We need a flat plate that carries a brushless motor on top of a nylon tray at the end of a drone's arm. Datum is the motor's axis, x outward along the arm. The motor's base is 40 mm across and open in the middle to 9 mm. It has four M3 threads, 4 mm deep: one pair 19 mm apart, the other 25 mm apart and square to it, the whole pattern turned 45 degrees to the arm. The tray takes 2.2 mm screws at (−37.5, ±11.3) and (28, ±11.5). Inward of x = −33 the tray's sleeve stands up through the plate's level, 8 mm to each side of the arm's line and wider behind x = −41, and must be cleared. The motor lifts with 16 N. Mass at the arm's end counts. Quantity: 180 a year, for outdoor use.

Between its screws the plate is a beam of 65.5 mm with 16 N near the middle. The moment is 16 × 37.5 × 28 / 65.5 = 256 N mm. At the motor's axis the plate is 43 mm wide less the 9 mm hole, so 1.5 mm of thickness gives 20 MPa. That is low for aluminium 7075-T6, which I choose for its strength and because it is simply laser-cut and anodised. The same thickness leaves 3.5 mm of thread for a 5 mm motor screw.

The outline follows from the neighbours. It is widest under the motor's base. At the rear it splits into two tongues, 16.8 mm apart, which pass the sleeve with 0.4 mm on each side and reach the rear screws. At the front a notch takes out metal between the last two holes.

The model, in CadQuery:

```python
"""Motor plate."""

import math
import cadquery as cq

CLEAR = {2: 2.2, 2.2: 2.4, 2.5: 2.7, 3: 3.2, 4: 4.2}
THIN_T = 1.5
EAR_X = (-64, -37.5)
EAR_Y = 11.3
TIP_SCREW = (28, 11.5)
MOTOR_HOLES = [(-9.5, 0), (9.5, 0), (0, -12.5), (0, 12.5)]  # 19 x 25 motor base
MOTOR_HOLE_TURN = 45


def polar(r, angle, across=0):
    a = math.radians(angle)
    return r * math.cos(a) - across * math.sin(a), r * math.sin(a) + across * math.cos(a)


def both(half):
    """An outline from its half on the +y side."""
    return [(x, -y) for x, y in half] + half[::-1]


MOTOR_XY = [polar(x, MOTOR_HOLE_TURN, y) for x, y in MOTOR_HOLES]
EAR_XY = [(x, y) for x in EAR_X for y in (-EAR_Y, EAR_Y)]
TIP_XY = [(TIP_SCREW[0], y) for y in (-TIP_SCREW[1], TIP_SCREW[1])]
MOTOR_PLATE_HALF = [(-32.5, 8.4), (-41, 8.4), (-41, 14.6), (-26, 14.6), (-13, 21.5), (9, 21.5), (32, 15.5), (32, 7), (24, 5)]
MOTOR_PLATE_CORNER, MOTOR_PLATE_EYE = 1.5, 9

plate = (
    cq.Workplane("XY")
    .polyline(both(MOTOR_PLATE_HALF))
    .close()
    .extrude(THIN_T)
    .edges("|Z")
    .fillet(MOTOR_PLATE_CORNER)
    .faces(">Z")
    .workplane(origin=(0, 0, 0))
    .hole(MOTOR_PLATE_EYE)
    .pushPoints(MOTOR_XY)
    .hole(CLEAR[3])
    .pushPoints(EAR_XY[2:] + TIP_XY)
    .hole(CLEAR[2.2])
)

result = plate
```
